An M8 screw in the end of a 20 mm shaft holds a drive wheel on by way of this part. The wheel's aluminium hub has a 20 mm bore with 0.5 mm chamfers and a flat face 90 mm across around it; the shaft ends 0.5 mm below that face. The screw has a 13 mm head, is 25 mm long, finds 21 mm of thread and pulls with 15.6 kN. The wheel is taken off now and then for a new tread, in dry indoor use, and 2,000 vehicle drives are built a year.

An ordinary M8 washer would drop into the 20 mm bore, so this one must bridge it and spread 15.6 kN on aluminium.

At 32 mm across it bears on a ring from 21 mm outward. That is over 400 mm² and puts less than 40 MPa on the hub.

Thickness comes from bending between the screw's head and the hub. The ring has to resist 15,600 x 7.7 / 6.28 = 19 N m. At 6 mm and a yield of 375 MPa it can take 375 x 9 x 11.75 = 40 N m; at 3 mm it would take a quarter of that and dish. With 6 mm used up, 18.5 mm of the screw still enters the shaft.

The bore is 8.5 mm, clear of the screw. A plain ring like this is turned from free-cutting bar, its edges broken by 0.3 mm, and zinc plated against rust.

The part in CadQuery (millimetres):

```python
"""End washer."""

import cadquery as cq

BREAK = 0.3
END_WASHER_D = 32
END_WASHER_T = 6
WASHER_BORE = 8.5


result = (
    cq.Workplane("XY")
    .circle(END_WASHER_D / 2)
    .circle(WASHER_BORE / 2)
    .extrude(END_WASHER_T)
    .faces("<Z or >Z")
    .edges()
    .chamfer(BREAK)
)
```
